People overfill things. On a cleaning robot the clean-water tank, made of HDPE, has a 60 mm filler hole in its flat top, closed by a cap 71 mm across. Water that runs over there must not reach the battery and electronics below, so we want it caught and led away.

Origin: the filler's centre on the tank's top, y to the rear. A hose of 8 mm outside diameter leaves to the rear at 6 mm height, and takes the water to the floor. A level switch keeps everything beyond 71 mm radius occupied. When the lid above is shut, a screen hangs 24 mm over the tank. Fingers have to get round the cap to pull it. The tank is lifted out with this piece on it. Plain water, sometimes with detergent. 300 a year.

A plain ring round the filler does the job, and HDPE pipe of 110 mm with a 4.2 mm wall is sold by the metre. A slice sawn off square needs no tool, and being of the tank's own plastic it can be hot-air welded to the top, which makes the joint tight.

Its 101.6 mm bore leaves about 15 mm round the 71 mm cap for fingertips. The outside, 55 mm from the centre, keeps clear of the level switch at 71 mm.

I cut it 20 mm high, which leaves 4 mm under the screen. To the brim, the ring holds π / 4 × 101.6² × 20 = 0.16 L above the tank's top, a buffer while the hose drains.

One 7.5 mm hole through the rear wall, centred 6 mm up, takes the hose. A hole of 8 mm, no smaller than the hose, would neither grip nor seal it, and water would leak out round the hose onto the tank. At 7.5 mm the soft hose is squeezed by 0.5 mm as it is pushed in, and still pulls out by hand before the tank is lifted. The last 3 mm or so of water stay in the ring, below the hose's bore. They must be wiped up before the hose is pulled out: the open hole begins 6 − 7.5 / 2 = 2.25 mm up, and would let some of it run onto the tank, more if the tank is tilted.

The model, in CadQuery:

```python
"""Spill cup."""

import cadquery as cq

CLEAN_TANK = ((-38, 178), (-104, 62), 612)
SPILL_CUP = (110, 4.2, 20)
OVERFLOW_D, HOSE_GRIP = 8, 0.5  # the hose's outside, and how much smaller its hole is

OVERFLOW_Z = CLEAN_TANK[2] + 2 + OVERFLOW_D / 2


def make_spill_cup():
    """A ring of pipe round the filler. What runs over leaves to the rear, by a hose to the floor."""
    d, wall, height = SPILL_CUP
    cup = cq.Workplane("XY").circle(d / 2).circle(d / 2 - wall).extrude(height)
    hose_hole = (
        cq.Workplane("XZ")
        .center(0, OVERFLOW_Z - CLEAN_TANK[2])
        .circle((OVERFLOW_D - HOSE_GRIP) / 2)
        .extrude(-d)
    )
    return cup.cut(hose_hole)


result = make_spill_cup()
```
